Two equal plates, one above the other, hold the upright tow pin of a seabed crawler. Positions are from the pin's axis, in mm.

1. The pin runs in a plastic bush, 28 outside and 21.5 long, with a 35 flange on the inner face.
2. A back plate 224 wide stands 122 in front of the pin. Three M10 screws come through it at 0 and ±65 across, 12.5 from the jaw's inner face.
3. When idle, a yoke hangs straight down past the jaw, its cheeks 36.5 to each side of the pin. It turns about the pin only when raised, 111° to each side from straight back. There the wide end of a cheek, 122 from the pin and 56.5 from the yoke's middle, meets the jaw's sloping flank.
4. On the upper jaw sits an angle sensor with four M4 screws on a 61 circle. A 12 mm cable with a 22 mm plug on its end drops through, 67 in front of the pin and 15 to one side.
5. Loads: 2.8 kN in any level direction, 3.2 kN along the pin.
6. Sea water. Eight a year.

The yoke shapes the end at the pin. A tongue 70 mm wide, rounded about the pin, keeps 1.5 mm from each hanging cheek. Toward the back plate it flares to the full 224 mm, so the outer screws stand wide apart against side pull.

The load along the pin decides the thickness, as it bends the plate flatwise. Beside the 24 mm cable hole, 62 mm from the pin, the moment is 198 N m. At 25 mm thickness this gives about 32 N/mm², well within 6061-T6. The same load pries on the three screws with 3.2 kN × 122 / 12.5 / 3 = 10.4 kN each, so their threads run 24 mm deep into the aluminium.

The outline, bore and holes are milled from plate, then tumbled and anodised. Both jaws have the sensor and cable holes, so one part serves top and bottom.

CAD program (CadQuery, mm):

```python
"""Hitch jaw."""

import math
import cadquery as cq

PITCH = {4: 0.7, 10: 1.5}  # metric coarse
DEEP = {4: 10, 10: 24}  # usual depth of a blind thread
polar = lambda r, angle: (r * math.cos(math.radians(angle)), r * math.sin(math.radians(angle)))
LENGTH = 1760
TOW_X = 1022
HITCH_W = 224
BACK_T = 20
JAW_T = 25
TONGUE = 35
JAW_REACH = TOW_X - LENGTH / 2 - BACK_T
JAW = [(-JAW_REACH, -HITCH_W / 2), (14 - JAW_REACH, -HITCH_W / 2), (-62, -TONGUE), (0, -TONGUE), (0, TONGUE), (-62, TONGUE),
       (14 - JAW_REACH, HITCH_W / 2), (-JAW_REACH, HITCH_W / 2)]
CABLE_HOLE = (-67, -15)
CABLE_HOLE_D = 24
JAW_SCREWS, ENCODER_SCREWS = (-65, 0, 65), [polar(30.5, 45 + 90 * k) for k in range(4)]
BUSH_OD = 28


def tapped(d):
    """The room of a tapped hole that runs down from z = 0: the drill goes three pitches further."""
    depth, core = DEEP[d], d - PITCH[d]
    floor = depth + 3 * PITCH[d]
    return (
        cq.Workplane("XZ")
        .polyline([(0, -floor - 0.3 * core), (core / 2, -floor), (core / 2, -depth), (d / 2, -depth), (d / 2, 0), (0, 0)])
        .close()
        .revolve(360, (0, 0), (0, 1))
        .val()
    )


def sink(plane, points, room):
    """A hole's room at each point of the plane."""
    return cq.Workplane(plane).pushPoints(points).eachpoint(lambda at: room.moved(at), useLocalCoordinates=True)


back = cq.Plane(origin=(-JAW_REACH, 0, JAW_T / 2), xDir=(0, 1, 0), normal=(-1, 0, 0))
top = cq.Plane(origin=(0, 0, JAW_T), xDir=(1, 0, 0), normal=(0, 0, 1))

jaw = (
    cq.Workplane("XY")
    .polyline(JAW[:4])
    .threePointArc((TONGUE, 0), JAW[4])
    .polyline(JAW[5:], includeCurrent=True)
    .close()
    .extrude(JAW_T)
    .edges("|Z").edges(">>X[2]").fillet(30)
    .edges("|Z").edges(">>X[1]").fillet(6)
    .cut(cq.Workplane("XY").circle(BUSH_OD / 2).extrude(JAW_T))
    .faces("<Z").edges(cq.selectors.NearestToPointSelector((0, 0, 0))).chamfer(0.5)
    .cut(sink(back, [(y, 0) for y in JAW_SCREWS], tapped(10)))
    .cut(sink(top, ENCODER_SCREWS, tapped(4)))
    .cut(cq.Workplane("XY").center(*CABLE_HOLE).circle(CABLE_HOLE_D / 2).extrude(JAW_T))
)

result = jaw
```
